- Hangs a 12 mm pin under the roof of a bundle gripper. One pair carries the swinging fork, another the rear end of its air cylinder.
- Datum: the underside of the roof, a 12 mm aluminium plate. The pin's axis runs level, 46.5 mm below it.
- The pin turns in a plain bush, 12 x 14 x 15 mm, pressed in.
- On one side a moving part runs 0.5 mm from the bush's end.
- Load on each: up to 650 N, mostly downward, with about 220 N level and across the pin. It comes with every bundle.
- Paper dust, no lubrication. The gripper's weight counts against its payload.
- 1,200 a year; all four are to be the same.

Nothing here needs more than a rectangular block, so it is sawn from 6061-T6 flat bar and drilled, reamed and tapped in a jig. The 15 mm thickness equals the bush's length, which keeps both its ends flush beside the moving part. Bush pressure is 650 / (12 x 15) = 3.6 MPa, easy for a dry bush.

The block is 60 mm high, which leaves 6.5 mm of metal under the 14 mm bore. It is 40 mm long, so that two M6 screws from above can stand 26 mm apart. The level 220 N acts 46.5 mm down and tries to tip the block with about 10 N m. Across 26 mm that is some 400 N on one screw, and its half of the downward load adds some 300 N. Together that is 700 N, far below its clamping force.

The threads go 17 mm deep because aluminium needs the length. Block and holes are symmetrical, so one piece fits all four places either way round.

The part in CadQuery (millimetres):

```python
"""Pivot block."""

import cadquery as cq

PITCH = 1  # ISO 261

CASING_THICK = 1.5
ROOF_THICK = 12
CEILING = -CASING_THICK - ROOF_THICK
PIVOT_AT = (-10, -60)
BLOCK, BLOCK_SCREWS = (15, 40, 60), 26
BUSH = 14
SCREW, SCREW_DEPTH = 6, 17

# Threads are plain at the major diameter; under a blind one the tap drill goes three pitches on.
radius = SCREW / 2
core, floor = radius - PITCH / 2, -SCREW_DEPTH - 3 * PITCH
drill = (
    cq.Workplane("XZ")
    .polyline([
        (0, 0),
        (radius, 0),
        (radius, -SCREW_DEPTH),
        (core, -SCREW_DEPTH),
        (core, floor),
        (0, floor - 0.36 * core),
    ])
    .close()
    .revolve(360, (0, 0), (0, 1))
)

bearer = (
    cq.Workplane("XY")
    .box(*BLOCK, centered=(True, True, False))
    .translate((0, 0, -BLOCK[2]))
    .faces(">X")
    .workplane(origin=(0, 0, PIVOT_AT[1] - CEILING))
    .hole(BUSH)
)
for k in (-1, 1):
    bearer = bearer.cut(drill.translate((0, k * BLOCK_SCREWS / 2, 0)))

result = bearer
```
